This block beds a hand plane's iron at 45 degrees in dry workshops, under 200 N of cutting force and 800 N of clamp pull; 3,000 a year. From the sole, the centreline and two upright No. 12-24 holding-down holes (x 0, y ±12), it shifts 1.2 mm each way on a seat at height 17 (x −8 to 8) and a land at 4.2 (x 21 to 36), whose 7.9 mm middle rib tops out at 19 and 8. The bed meets the sole at x 43.2 and takes, by height, a 1/4-28 clamp screw at 38.7, a 16 × 3 mm screw head travelling from 50.4 to 53.6, a 6 mm rocker on a 3 mm pin (x −23.1, height 57.1) and, riveted at 75.5, a lever 11 × 1.5 mm swinging 2.5 mm each way; No. 10-32 threads face rearwards at x −13, heights 24 and, left-hand, 38.5.

The block must hold one sloping face true to two level ones and still slide. A sand casting in ductile iron gives the wedge in one piece; bed, base, toe and back are then milled. The tongue behind the bed is 7 mm thick.

An 8 mm groove runs on the 7.9 mm rib. The base is relieved by 0.5 mm from 4.5 mm behind the screws forwards, so it bears at its heel and toe, and tightening the screws presses both down. Their slots are 7.9 mm long, which stops a 5.5 mm screw after 1.2 mm each way. Wells 14 mm wide bring the heads down to a solid floor.

In the bed, a pocket 3.5 mm deep clears the travelling screw head, and its lower end stops the iron. A recess 16 mm wide and 1.8 mm deep sinks the lever below the iron and stops its swing. The rocker gets a slot 6.4 mm wide.

The part in CadQuery (millimetres):

```python
"""Frog. z = 0 is the bed, and x runs up it from a point 2 mm under the iron's edge.

Places that pass through LEVEL or on_bed are level: z is the height above the sole, and x is the brief's x plus 21.
"""

from math import cos, radians, sin
import cadquery as cq

IN = 25.4
NO_10, QUARTER = (0.19 * IN, IN / 32), (IN / 4, IN / 28)  # No. 10-32 and 1/4-28 UNF
NO_12 = (0.216 * IN, IN / 24)
PAD = 8
DRAFT = 3
SEAT_X = 21
SEAT_TOP = 17
LAND = 4.2
CUTTER_R = 3
GUIDE_H = 2
GROOVE_W = 8
BED_ANGLE, EDGE, IRON_T = 45, cq.Vector(66.1, 0, 0.9), 2  # the iron is drawn in
UP = cq.Vector(-cos(radians(BED_ANGLE)), 0, sin(radians(BED_ANGLE)))
NORMAL = cq.Vector(sin(radians(BED_ANGLE)), 0, cos(radians(BED_ANGLE)))
BED = cq.Plane(EDGE - NORMAL * IRON_T, UP, NORMAL)
LEVEL = cq.Location(BED).inverse
FROG_PLAN = [(7.5, 25, 2), (65, 25, 20), (83, 16, 20), (106, 16, 10), (116, 0, 14)]
FROG_T, FROG_BACK, BACK_TOP = 7, 8, 46
BASE_END, FROG_TRAVEL, STOCK = 32.5, 1.2, 1.5  # STOCK: left on castings for machining
HEEL_END, BASE_RELIEF = 16.5, 0.5  # the base bears only behind its screws, so that they press the toe down with a seventh of their pull
FROG_GROOVES = [(0, BASE_END + 2, SEAT_TOP + GUIDE_H + 0.5), (BASE_END, EDGE.x, PAD + 1.5)]  # from, to and top, in base and toe
FROG_SCREW_Y = 12
SLOT_W = 6
WELL_W = 14
WELL_FLOOR = 22
SLOT_L = NO_12[0] + 2 * FROG_TRAVEL
POCKET_W, POCKET_DEPTH, RECESS_FROM, RECESS_DEPTH, YOKE_SLOT, YOKE_SLOT_W = 20, 3.5, 91, 1.8, (75.5, 94), 6.4
CLIP_SCREW_Z = 24
CAP_SCREW_AT = 55.5
PIN_D = 3
STUD_Z = 38.5
STUD_ROOT = 7
YOKE_AT = 88
YOKE_BELOW = 6.5
YOKE_HUB_R = 4
FEED = 3.5
RECESS_W = 16
LATERAL_AT = 107.5
IRON_W = 50.8
BREAKER_SCREW_AT = 75.5
BREAKER_HEAD = (16, 3)
CAP_SEAT = 16
CAP_SCREW = (QUARTER, 25, 10.5, 3.2, 1.3)


def outline(corners):
    """A polygon whose corners (x, y, radius) are rounded."""
    points = [cq.Vector(c[0], c[1], 0) for c in corners]
    sketch = cq.Sketch().face(cq.Wire.makePolygon(points, close=True))
    for x, y, r in (c for c in corners if len(c) == 3):
        sketch = sketch.vertices(cq.selectors.NearestToPointSelector((x, y, 0))).fillet(r).reset()
    return sketch


def both_sides(half):
    """The corners of one side, followed by their mirror image in the x axis."""
    return half + [(x, -y, *r) for x, y, *r in reversed(half) if y]


def rounded_rect(length, width, r):
    """A centred rectangle with rounded corners."""
    return cq.Sketch().rect(length, width).vertices().fillet(r).reset()


def on_bed(x, z):
    """A point of the side view in the bed's coordinates."""
    p = BED.toLocalCoords(cq.Vector(x, 0, z))
    return p.x, p.z


def frog_casting():
    """The frog with stock on its bed, feet and back."""
    under = BED.origin.x + BED.origin.z - FROG_T / sin(radians(BED_ANGLE))  # x + z on the back of neck and tongue
    back, base, foot = FROG_BACK - STOCK, SEAT_TOP - STOCK, LAND - STOCK
    side = [on_bed(EDGE.x, foot), (FROG_PLAN[-1][0], 5), (FROG_PLAN[-1][0], -FROG_T), (*on_bed(back, under - back), 1.5), on_bed(back, base),
            (*on_bed(under - base, base), 3), on_bed(under - foot, foot)]
    plan = (
        cq.Workplane("XY", origin=(0, 0, STOCK))
        .placeSketch(outline(both_sides(FROG_PLAN)))
        .extrude(-32, taper=DRAFT)
    )
    return (
        cq.Workplane("XZ")
        .placeSketch(outline(side))
        .extrude(IRON_W, both=True)
        .moveTo(YOKE_AT, -YOKE_BELOW)
        .circle(YOKE_HUB_R)
        .extrude(IRON_W, both=True)
        .intersect(plan)
    )


def tapped_hole(thread, tapped, drilled):
    """A blind tapped hole down from z = 0, with the drill's point."""
    core = tap_drill(thread) / 2
    return (
        cq.Workplane("XZ")
        .polyline([(0, 0), (0, -drilled - 0.6 * core), (core, -drilled), (core, -tapped), (thread[0] / 2, -tapped), (thread[0] / 2, 0)])
        .close()
        .revolve(360, (0, 0, 0), (0, 1, 0))
    )


def tap_drill(thread):
    return round(thread[0] - thread[1], 1)


def blind(thread, engaged):
    """Tapped and drilled depth for a screw that goes in so far."""
    return round(engaged + 1.6 * thread[1], 1), round(engaged + 3.2 * thread[1], 1)


FROG_HOLES = [(cq.Location((CAP_SCREW_AT, 0, 0)), QUARTER, CAP_SCREW[1] - CAP_SEAT),
              *[(LEVEL * cq.Location((FROG_BACK, 0, z), (0, 1, 0), -90), NO_10, STUD_ROOT) for z in (STUD_Z, CLIP_SCREW_Z)]]  # the clip screw goes in as far as the stud
POCKET = (BREAKER_SCREW_AT - BREAKER_HEAD[0] / 2 - FEED, BREAKER_SCREW_AT + BREAKER_HEAD[0] / 2 + 2)

# machined bed
frog = frog_casting().cut(cq.Workplane("XY").rect(300, 100).extrude(10))

# machined foot, base and back
frog = frog.cut(
    cq.Workplane(cq.Plane(LEVEL * cq.Location(cq.Plane.XZ())))
    .polyline([(EDGE.x, 0), (EDGE.x, LAND), (BASE_END, LAND), (BASE_END, SEAT_TOP + BASE_RELIEF), (HEEL_END, SEAT_TOP + BASE_RELIEF), (HEEL_END, SEAT_TOP),
               (FROG_BACK, SEAT_TOP), (FROG_BACK, BACK_TOP), (0, BACK_TOP), (0, 0)])
    .close()
    .extrude(IRON_W, both=True)
)

for start, end, top in FROG_GROOVES:  # grooves for the guide rib
    frog = frog.cut(
        cq.Workplane(cq.Plane(LEVEL * cq.Location(((start + end) / 2, 0, 0))))
        .placeSketch(rounded_rect(end - start, GROOVE_W, CUTTER_R))
        .extrude(top)
    )

# pocket for the breaker screw, whose lower end stops the iron
frog = frog.cut(
    cq.Workplane("XY", origin=(sum(POCKET) / 2, 0, 0))
    .placeSketch(rounded_rect(POCKET[1] - POCKET[0], POCKET_W, 6))
    .extrude(-POCKET_DEPTH)
)

# recess, whose walls stop the lateral lever
frog = frog.cut(
    cq.Workplane("XY", origin=(RECESS_FROM + 40 / 2, 0, 0))
    .placeSketch(rounded_rect(40, RECESS_W, 4))
    .extrude(-RECESS_DEPTH)
)

frog = frog.cut(
    cq.Workplane("XY", origin=(sum(YOKE_SLOT) / 2, 0, 0))
    .placeSketch(rounded_rect(YOKE_SLOT[1] - YOKE_SLOT[0], YOKE_SLOT_W, 2.5))
    .extrude(-YOKE_BELOW - YOKE_HUB_R - 0.5)
)

for y in (-FROG_SCREW_Y, FROG_SCREW_Y):  # wells and slots for the frog screws
    floor = cq.Plane(LEVEL * cq.Location((SEAT_X, y, WELL_FLOOR)))
    frog = frog.cut(cq.Workplane(floor).center(15 - FROG_TRAVEL, 0).slot2D(30 + WELL_W, WELL_W).extrude(40))
    frog = frog.cut(cq.Workplane(floor).slot2D(SLOT_L, SLOT_W).extrude(SEAT_TOP - WELL_FLOOR))

for place, thread, engaged in FROG_HOLES:
    frog = frog.cut(cq.Workplane(obj=tapped_hole(thread, *blind(thread, engaged)).val().moved(place)))

frog = frog.cut(cq.Workplane("XZ").center(YOKE_AT, -YOKE_BELOW).circle(PIN_D / 2).extrude(IRON_W / 2, both=True))
frog = frog.cut(cq.Workplane("XY").center(LATERAL_AT, 0).circle(PIN_D / 2).extrude(-2 * FROG_T))

result = frog
```
